In a lift table's scissors, two rams push on a cross bar between two arms. This part lies on an arm's inner face, takes the bar's end and relieves the arm near it. Dimensions are in mm from the arm's centre pivot, x up the arm, y toward its upper edge.
- The arm is 70 wide, 30 thick and centred on y 0.
- The bar is a tube 70 in diameter at x -280, y 11. Its end is welded to this part all round.
- The welding jig's 22 peg passes through arm and part at x -280, y 15.
- The pins at the arm's upper end and centre press down on it with 3.9 and 3.2 kN. They bend it by 3.9 x 665 + 3.2 x 240 = 3360 Nm at x -240, and by 2010 Nm at x -50. The upper edge is in tension.
- 25,000 lifts in ten years.
- 1000 pieces a year.

Beside the bar the arm alone would work at 3360 Nm / 24.5 cm3 = 137 N/mm2, right next to welds. A plate 15 thick and 58 wide, laser cut from S355, raises the section to 31.5 cm3 and lowers that to 107. At 58 wide it leaves 6 mm of the arm on each side for a fillet weld.

The bar stands 11 mm above the arm's upper edge. The plate therefore widens to an eye of 82 mm diameter round it, which gives the whole end a seat with at least 5 mm to spare. A blend of 180 radius leads from the eye into the upper edge, because a sharp corner there would be a notch in tension.

Toward the arm's middle the plate tapers over 100 mm to a small nose on y 0, ending at x -50. Bending stress is nil on that line, so the end weld sees little of it, and the arm alone carries 82 N/mm2 on its edges there. A 22 mm hole passes the jig's peg.

CAD program (CadQuery, mm):

```python
"""Arm doubler. It carries the upper ram bar's end, strengthens the arm where the rams bend it most, and runs out on the arm's neutral axis."""

from math import acos, atan2, cos, hypot, sin, tau
import cadquery as cq

JIG_HOLE = 22
HIGH_PLUG_AT = (-280, 15)
HIGH_BAR_AT = (-280, 11)
DOUBLER_T, DOUBLER_W, DOUBLER_TIP_W, DOUBLER_TAPER = 15, 58, 16, 100
DOUBLER_EYE_D, DOUBLER_HEEL, DOUBLER_TIP, DOUBLER_BLEND = 82, 55, 230, 180  # round the upper ram bar; from it down and up the arm


def belt(*circles):
    """The outline that a belt takes round circles (x, y, r), given anticlockwise; r = 0 is a sharp corner."""
    spans = []
    for (x0, y0, r0), (x1, y1, r1) in zip(circles, circles[1:] + circles[:1]):
        a = atan2(y1 - y0, x1 - x0) - acos((r0 - r1) / hypot(x1 - x0, y1 - y0))
        spans.append((a, (x0 + r0 * cos(a), y0 + r0 * sin(a)), (x1 + r1 * cos(a), y1 + r1 * sin(a))))
    outline = cq.Workplane("XY").moveTo(*spans[-1][2])
    for (x, y, r), (a0, _, _), (a1, end, onward) in zip(circles, spans[-1:] + spans, spans):
        if r:
            middle = a0 + (a1 - a0) % tau / 2
            outline = outline.threePointArc((x + r * cos(middle), y + r * sin(middle)), end)
        outline = outline.lineTo(*onward)
    return outline.close()


x, edge, tip = HIGH_BAR_AT[0], DOUBLER_W / 2, DOUBLER_TIP_W / 2
heel, end = x - DOUBLER_HEEL, x + DOUBLER_TIP

below = cq.Workplane("XZ", origin=(x, -edge, 0)).rect(2 * DOUBLER_EYE_D, 2 * DOUBLER_T).extrude(DOUBLER_EYE_D)
eye = belt((heel + tip, 0, tip), (*HIGH_BAR_AT, DOUBLER_EYE_D / 2)).extrude(DOUBLER_T / 2, both=True).cut(below)
strap = belt(
    (x, -edge, 0), (end - DOUBLER_TAPER, -edge, 0), (end - tip, 0, tip), (end - DOUBLER_TAPER, edge, 0), (x, edge, 0)
).extrude(DOUBLER_T / 2, both=True)

result = (
    eye.union(strap)
    .edges("|Z")
    .edges(cq.selectors.NearestToPointSelector((x + DOUBLER_EYE_D / 2, edge, 0)))
    .fillet(DOUBLER_BLEND)
    .faces(">Z")
    .workplane(origin=(0, 0, 0))
    .pushPoints([HIGH_PLUG_AT])
    .hole(JIG_HOLE)
)
```
